This shaft passes a gearmotor's torque, 11.5 N m at peak and 50 rpm, to a removable cooking drum. The datum is the front face of the front bearing.

Two 25 × 47 × 12 mm bearings start 0 and 20 mm behind it. The motor's 12 mm shaft, with a 4 mm key, reaches forward to 11 mm behind it. A seal with a 30 mm lip runs 6 mm in front, and the shaft is fitted through that seal from the rear. The drum's hub has a 25 mm bore from 11 to 29 mm in front, with an open slot for a 6 mm cross pin at 18 mm. The drum also lies on two rollers, so it must be free to rock by a degree. It pushes back with up to 135 N. Food liquids reach the front. 600 a year.

Everything here is concentric, so the shaft is turned from 304 bar, which stands the food liquids. Torsion is about 5 MPa at the keyed end, so the fits set the sizes.

A 30 mm collar does three jobs. It is the front bearing's shoulder, it is the seal's running surface, and its front takes the drum's push. Its front edge has a cone 1.5 mm long and 0.5 mm deep that opens the seal's lip as the shaft comes through. Behind the rear bearing is a circlip groove.

The nose touches the hub only on a land 7 mm long with 0.12 mm of play. That lets the drum rock by 0.12 / 7, one degree, so it always settles on its rollers. The rest of the nose tapers. At the rear, a 12 mm keyed socket 28 mm deep takes the motor's shaft, and a reamed cross hole holds the pin.

The socket is blind, and the shaft is solid from there to the nose. A 17 mm bore from the nose into the socket would let the keyway be broached right through, but food liquids could then pass inside the seal and reach the gearmotor. A plug would have to be glued in, next to a drum whose wall reaches 250 °C. Instead, the socket ends in a groove 17 mm across and 4 mm wide, and the keyway is slotted from the rear. The keyway's corners lie 8.05 mm from the axis and the groove's wall 8.5 mm, so the cutter runs out freely.

The part in FreeCAD (millimetres):

```python
"""Spindle. Solid at the nose, with a blind socket at the rear for the gearmotor's 12 mm shaft and 4 mm key.
z runs forward along the axis; the front bearing's front face, the datum, lies at z = -140."""

import FreeCAD as App
import Part
from FreeCAD import Vector

DRUM_HUB_BORE = 25
DRIVE_PIN_Z = -122
NOSE_LAND = 7
SPINDLE_ZS = (-176.5, -112)
COLLAR_ZS = (-140, -129)
BEARING_ZS = (-152, -172)
SEAL_LEAD_IN = (1.5, 0.5)  # length and depth of the cone that opens the seal's lip
SHAFT_GROOVE = (23.9, 1.3)
SOCKET_D = 12
SOCKET_L = 28
SOCKET_KEY = (4, 7.8)
SOCKET_RELIEF = (17, 4)  # diameter and width of the groove that the keyway's cutter runs out into
PIN_HOLE = 5.97
CHAMFER = 0.5


def half_section(points):
    """Half the section of a round piece, as (radius, z)."""
    corners = [Vector(r, 0, z) for r, z in points]
    return Part.Face(Part.makePolygon(corners + corners[:1]))


(rear, nose), (collar, seat), clip = SPINDLE_ZS, COLLAR_ZS, BEARING_ZS[1]
groove, flank, socket, floor = SHAFT_GROOVE[0] / 2, clip - SHAFT_GROOVE[1], SOCKET_D / 2, rear + SOCKET_L
relief, end = SOCKET_RELIEF[0] / 2, floor + SOCKET_RELIEF[1]  # solid from here to the nose, so that no liquid passes inside the seal
journal, land = 25.01 / 2, DRUM_HUB_BORE / 2 - 0.06  # k5; the short land lets the drum rock by a degree, so that it always lies on its rollers

# the nose's chamfer takes its size along the taper
tip = Vector(land - 1, 0, nose)
taper = Vector(land, 0, seat + NOSE_LAND) - tip
taper_end = tip + taper * (CHAMFER / taper.Length)

skin = [(journal - CHAMFER, rear), (journal, rear + CHAMFER), (journal, flank), (groove, flank), (groove, clip), (journal, clip),
        (journal, collar), (15 - CHAMFER, collar), (15, collar + CHAMFER),
        (15, seat - SEAL_LEAD_IN[0]), (15 - SEAL_LEAD_IN[1], seat), (land, seat), (land, seat + NOSE_LAND),
        (taper_end.x, taper_end.z), (land - 1 - CHAMFER, nose)]
profile = half_section([(socket, rear + CHAMFER), (socket + CHAMFER, rear), *skin,
                        (0, nose), (0, end), (relief, end), (relief, floor), (socket, floor)])
spindle = profile.revolve(Vector(0, 0, 0), Vector(0, 0, 1), 360)

keyway = Part.makeBox(SOCKET_KEY[1], SOCKET_KEY[0], SOCKET_L, Vector(0, -SOCKET_KEY[0] / 2, rear))
pin_hole = Part.makeCylinder(PIN_HOLE / 2, 40, Vector(0, -20, DRIVE_PIN_Z), Vector(0, 1, 0))
spindle = spindle.cut(keyway).cut(pin_hole)

result = spindle
Part.show(result)
```
